Two wooden bellows boards in a singing bird box swing like doors. Each needs a hinge pin that a watchmaker can take out from above with a screwdriver.

Stack, upward from the top of a 2 mm brass plate:
- a washer, 0.3 mm thick with a 2.2 mm hole;
- the board, 18.2 mm high, bored 2.2 mm right through.

The plate has a 1.7 mm hole. Below it are 3.5 mm of space, open for a nut during assembly. All threads in the box are M1.6, and a standard nut is 1.3 mm high.

The board swings about 5° either way, up to 9 times a second, and pulls with less than 1 N. It must stay free however firmly the pin is fixed, with 0.2 to 0.4 mm of play in height.

The smallest milling cutter available is 1 mm. We need 24 a year.

A shoulder screw solves both demands: the shoulder is the hinge, and it stands on the plate, so tightening cannot pinch the board.

The shoulder is 2.0 mm in diameter and passes through washer and board. It is 18.8 mm long, against 18.5 mm of washer and board, which leaves 0.3 mm of play. The head is 4.5 mm across and keeps the board down.

Below the shoulder the M1.6 end is 3.7 mm long. It crosses the 2 mm plate and a 1.3 mm nut and shows 0.4 mm beyond, well inside the free space. Its first 1.15 mm is relieved to 1.15 mm in diameter, so the thread runs out cleanly and the shoulder seats flat.

That seat is only 0.15 mm wide round the 1.7 mm hole, so the screw must be tightened gently. A loose nut would turn with the screw, and nobody can hold it from above. So the nut is soft soldered under the plate, and the flux washed off, before the boards go on. An oiled M1.6 screw holds it in line with the hole meanwhile, and keeps solder out of the thread. After that a screwdriver alone takes the pin out and puts it back. I turn the screw from 42CrMo4, since the relieved neck is thin. The slot is 1 mm wide, to suit the cutter.

The model, in FreeCAD:

```python
"""Board screw."""

import FreeCAD as App
import Part
from FreeCAD import Vector

TAP = 1.6
SCREW_SLOT = (0.4, 0.45)
SHOULDER_HEAD, SHOULDER_THREAD, THREAD_RELIEF, MILLED_SLOT = (4.5, 0.9), (3, 3.7), (1.15, 1.15), 1
SEAT = 2
FLOOR = 6.5
BOARD_TOP = 25


def turned(start, *steps, edge_break=0.15):
    """A stepped round about Z from start; a step is (diameter, where it ends). Ends are chamfered."""
    points, z = [], start
    for diameter, end in steps:
        points += [(diameter / 2, z), (diameter / 2, end)]
        z = end
    (r0, _), (r1, _) = points[0], points[-1]
    points = [(r0 - edge_break, start), (r0, start + edge_break), *points[1:-1], (r1, z - edge_break), (r1 - edge_break, z)]
    points = [(0, start), *points, (0, z), (0, start)]
    profile = Part.Face(Part.makePolygon([Vector(r, 0, h) for r, h in points]))
    return profile.revolve(Vector(0, 0, 0), Vector(0, 0, 1), 360)


def slotted(shape, top, wide, deep=SCREW_SLOT[1]):
    return shape.cut(Part.makeBox(6, wide, deep, Vector(-3, -wide / 2, top - deep)))


length = BOARD_TOP - FLOOR + 0.3
diameter = SEAT
shank = SHOULDER_THREAD[1]  # through the plate and the nut soldered under it
head = SHOULDER_HEAD[0]

(neck, relief), high = THREAD_RELIEF, SHOULDER_HEAD[1]
piece = turned(-shank, (TAP, -relief), (neck, 0), (diameter, length), (head, length + high))
piece = slotted(piece, length + high, MILLED_SLOT)  # as wide as the smallest end mill

result = piece
Part.show(result)
```
